The lower edges of a TV stand's base boards are bare wood fibre, 15 mm thick, and must be kept off floors that get mopped. Six small feet do this, each fixed under an edge with one 3 mm countersunk screw whose head must never scratch the floor, even when the stand is pushed along. On an uneven floor one of them may carry 500 N, and the maker needs 120,000 a year.

I make it a round pad, 14 mm across, so that it hides under the 15 mm edge and needn't be turned to fit. At 3 mm high it keeps the fibre above a film of water.

The countersink is cut 0.6 mm deeper than the screw's head needs, which keeps the steel off the floor. That leaves a ring of about 70 mm² to stand on, or some 7 MPa under 500 N. Polypropylene bears that and doesn't mark the floor. A 1 mm radius round the lower rim lets the pad ride over joints in the floor when the stand is pushed.

Such numbers call for a mould with many cavities. The pad parts at its wide upper face, is gated at the rim and has 1 degree of draft, so it needs no slides.

CAD program (FreeCAD, mm):

```python
"""Floor glide. A pad that keeps the boards off the floor; they stand on its face at z = 0."""

import math

import FreeCAD as App
import Part
from FreeCAD import Vector

GLIDE_D = 14
GLIDE_H = 3
GLIDE_SINK = 0.6  # keeps each glide's screw clear of the floor
SMALL_SCREW = (3, 20)

top_r = GLIDE_D / 2 - GLIDE_H * math.tan(math.radians(1))
glide = Part.makeCone(GLIDE_D / 2, top_r, GLIDE_H)
top_edges = [e for e in glide.Edges if e.BoundBox.ZMin > GLIDE_H / 2]
glide = glide.makeFillet(1, top_edges)

# 90 degree countersink, as deep as its radius
head_r = SMALL_SCREW[0] + GLIDE_SINK
hole = Part.makeCylinder((SMALL_SCREW[0] + 0.5) / 2, GLIDE_H)
countersink = Part.makeCone(0, head_r, head_r, Vector(0, 0, GLIDE_H - head_r))
glide = glide.cut(hole).cut(countersink)

result = glide
Part.show(result)
```
